- Cover for a stepper motor that sticks out behind a router, where people walk past.
- Datum: the motor's axis on the plate it is bolted to. The motor is 86 square and reaches 80 out.
- Its lead leaves downward near the far end and needs to be unplugged.
- The plate has four M4 threads, 61 either side of the axis, at 28 below and 10 above it.
- Two more threaded holes, for M8, lie 62 either side and 29 above. They must stay clear.
- The motor gets hot and needs air. Wood dust settles from above.
- The machine may reach 390 mm beyond the plate.
- 200 a year.

Dust comes from above and the lead needs a way out, so the hood has a top, two sides and an end, and is open below. It is 1.5 mm DC01 sheet, laser-cut, bent and painted white. A moulded cover would need a tool for only 200 a year.

It is 94 wide outside, which leaves 2.5 mm of air beside and above the motor. Its 150 mm length leaves 68 mm behind the motor for air. The sides end level with the motor's underside.

With a plain end, the hood traps warm air: it rises, and above the motor's underside it finds only a 2 mm slit up each rear corner and the small reliefs at the front, too little to carry the heat away. So the end has seven upright slots, 6 wide and 30 high at 11 pitch, with their tops 38 above the axis. They open 1260 mm2, and cool air follows from below. Little of the dust that settles from above gets in through an upright wall.

Two ears, 22 wide, lie on the plate and take the four M4 screws. They stop 23 above the axis, below the M8 holes. Reliefs at the front free the bends. The ears are bent first, then the end, then the sides.

CAD program (build123d, mm):

```python
"""Motor hood."""

from functools import cache
from build123d import *

UP = (0, 0, 1)
FRONT = (0, -1, 0)
REAR = (0, 1, 0)
SIDES = (-1, 1)
HANGING = (Align.CENTER, Align.CENTER, Align.MAX)
CLEARANCE = {3: 3.4, 4: 4.5, 5: 5.5, 6: 6.6, 8: 9, 10: 11, 12: 13.5}
HOOD_W, HOOD_L, HOOD_H, HOOD_T, HOOD_EAR, HOOD_EAR_H = 94, 150, 90, 1.5, 22, 66
HOOD_HOLES = [(a * 61, z) for a in SIDES for z in (-28, 10)]  # from the motor's axis
HOOD_VENT_W, HOOD_VENT_X, HOOD_VENT_Z = 6, [11 * k for k in range(-3, 4)], (8, 38)  # slots in the end, from the motor's axis


def seats(out, points):
    """Places on a face whose outward normal is out: holes and screws run along -z from them."""
    return [Location(Plane(origin=p, z_dir=out)) for p in points]


def both(half):
    return (-half, half)


def block(x, y, z, mode=Mode.ADD):
    with Locations((sum(x) / 2, sum(y) / 2, sum(z) / 2)):
        Box(abs(x[1] - x[0]), abs(y[1] - y[0]), abs(z[1] - z[0]), mode=mode)


def drill(out, points, d, depth):
    with Locations(*seats(out, points)):
        Cylinder(d / 2, depth, align=HANGING, mode=Mode.SUBTRACT)


def rounded(corners, holes=()):
    """A section from corners (x, y) or (x, y, radius), less holes given in the same way."""
    with BuildSketch() as section:
        Polygon(*[c[:2] for c in corners], align=None)
        for x, y, radius in [c for c in corners if len(c) == 3]:
            fillet(section.vertices().sort_by_distance((x, y, 0))[0], radius)
        for hole in holes:
            add(rounded(hole), mode=Mode.SUBTRACT)
    return section.sketch


def folded(points, t, radius):
    """The section of bent sheet. The points trace one face; the metal lies on their left."""
    ways = [(Vector(b) - Vector(a)).normalized() for a, b in zip(points, points[1:])]
    near, far = [], []
    for point, a, b in zip(points, ways[:1] + ways, ways + ways[-1:]):
        mitre = Vector(point) + Vector(-a.Y - b.Y, a.X + b.X) * (t / (1 + a.dot(b)))
        turn = a.cross(b).Z
        near.append((*point, radius + t * (turn > 0)) if abs(turn) > 0.01 else point)
        far.append((mitre.X, mitre.Y, radius + t * (turn < 0)) if abs(turn) > 0.01 else (mitre.X, mitre.Y))
    return rounded(near + far[::-1])


@cache
def make_motor_hood():
    """About the motor's axis, with the plate's face at y = 0. Open below for air and the lead."""
    t, half, bend = HOOD_T, HOOD_W / 2, 2 * HOOD_T
    low, body_end = half - HOOD_H, HOOD_L - 2 * bend
    with BuildPart() as hood:
        extrude(Plane.XZ * folded([(half, low), (half, half), (-half, half), (-half, low)], t, t), amount=body_end, dir=REAR)
        extrude(Plane.YZ * folded([(HOOD_L, low), (HOOD_L, half), (body_end, half)], t, t), amount=half - bend, both=True)
        block(both(half), (0, 2 * bend), (low, low + HOOD_EAR_H + bend), Mode.SUBTRACT)  # bend reliefs
        ear = extrude(Pos(0, 0, low) * folded([(half - t, 2 * bend), (half - t, 0), (half + HOOD_EAR, 0)], t, t), amount=HOOD_EAR_H, dir=UP)
        mirror(ear, Plane.YZ)
        drill(FRONT, [(x, 0, z) for x, z in HOOD_HOLES], CLEARANCE[4], t)
        for x in HOOD_VENT_X:
            block((x - HOOD_VENT_W / 2, x + HOOD_VENT_W / 2), (body_end, HOOD_L), HOOD_VENT_Z, Mode.SUBTRACT)  # lets warm air out
    return hood.part


result = make_motor_hood()
```
